The cables and air lines of a welding robot's arm enter through the back of its iron base, and this plate closes that opening and carries the connectors. From the centreline and the foot's underside, the opening spans ±134 and 17 to 125 high, and the machined face round it ±148 and up to 140, with metal for M5 threads at heights 10 and 130, each at -138, 10 and 138 across as seen from behind. The plate must take two size 10B housings (cut-out 36 x 66, M4 screws 32 x 83 apart, locking levers 48 wide), a 17-pole socket (24 hole, M3 on 26 square), two air ports with a 16 mm thread, a grease nipple with a 9 mm thread, an M4 earth screw, a lug plate with M4 screws 48 apart, and a 30 x 27 battery that is changed from outside, its 84 x 54 board behind on M3 screws 74 x 44 apart. Three more M3 threads, for optional sockets, are closed with screws. Plugging pushes with about 150 N; 120 a year, in a dusty workshop.

Nearly everything here is holes, so the plate is laser cut from flat S235, 296 x 138. Its lower edge stays 2 mm above the foot's level, clear of whatever the robot stands on.

The thickness follows from the threads. At 4 mm an M4 has a full diameter of engagement, so housings, lids and lug screw straight into the plate, without loose nuts inside a crowded box. The earth screw gets a nut, over its wire, and the air ports and the grease nipple have nuts of their own.

The two large housings stand side by side, 54 apart, which leaves 6 mm between their levers. The battery has a 40 mm square window under a lid of its own, and four holes round it carry the board on spacers. Six M5 screws hold the plate to the base.

It is zinc plated rather than painted, so that the earth screw has a conducting face.

The part in CadQuery (millimetres):

```python
"""Connector plate. x runs to the right from the centreline and y up from the foot's underside, as seen from behind the robot; z points out from the box, and z = 0 lies on the base."""

import cadquery as cq

CLEARANCE = {3: 3.4, 4: 4.5, 5: 5.5, 6: 6.6, 8: 9, 10: 11, 16: 18}


def grid(us, vs):
    return [(u, v) for u in us for v in vs]


def around(centres, points):
    return [(u + x, v + y) for u, v in centres for x, y in points]


BOX_HALF = 148
BOX_H = 140
PLATE_SCREWS = grid((-138, -10, 138), (10, 130))  # counted to the left, as on the base; turned round where the holes are cut
PLATE_T, EARTH_AT = 4, (126, 38)
HOODS_AT, HOOD_WINDOW, HOOD_SCREWS = [(-112, 71), (-58, 71)], (36, 66), grid((-16, 16), (-41.5, 41.5))  # for bulkhead housings of size 10B
USER_AT, AIR_AT, GREASE_AT, LUG_AT, BATTERY_AT = (7, 48), [(-4, 102), (119, 78)], (119, 112), (70, 33), (59, 92)
USER_SCREWS, LID_SCREWS, BOARD_SCREWS, LUG_SCREWS = grid((-13, 13), (-13, 13)), grid((-26, 26), (-18, 18)), grid((-37, 37), (-22, 22)), grid((-24, 24), [0])
AIR_D = 17
SPARE_SCREWS = [(33, 12), (34, 58), (106, 99)]  # close the threads for optional sockets


def connector_plate_blank():
    hood_windows = cq.Workplane("XY").pushPoints(HOODS_AT).rect(*HOOD_WINDOW).extrude(PLATE_T).edges("|Z").fillet(2)
    battery_window = cq.Workplane("XY").center(*BATTERY_AT).rect(40, 40).extrude(PLATE_T).edges("|Z").fillet(4)
    return (
        cq.Workplane("XY")
        .center(0, (2 + BOX_H) / 2)
        .rect(2 * BOX_HALF, BOX_H - 2)
        .extrude(PLATE_T)
        .edges("|Z")
        .fillet(4)
        .cut(hood_windows)
        .cut(battery_window)
        .faces(">Z")
        .workplane(origin=(0, 0, PLATE_T))
        .pushPoints([(-y, z) for y, z in PLATE_SCREWS])
        .hole(5.5)
        .pushPoints([USER_AT])
        .hole(24)
        .pushPoints(AIR_AT)
        .hole(AIR_D)
        .pushPoints([GREASE_AT])
        .hole(10)
    )


result = (
    connector_plate_blank()
    .pushPoints(around(HOODS_AT, HOOD_SCREWS) + around([BATTERY_AT], LID_SCREWS) + around([LUG_AT], LUG_SCREWS) + [EARTH_AT])
    .hole(4)
    .pushPoints(around([USER_AT], USER_SCREWS) + SPARE_SCREWS)
    .hole(3)
    .pushPoints(around([BATTERY_AT], BOARD_SCREWS))
    .hole(CLEARANCE[3])
)
```
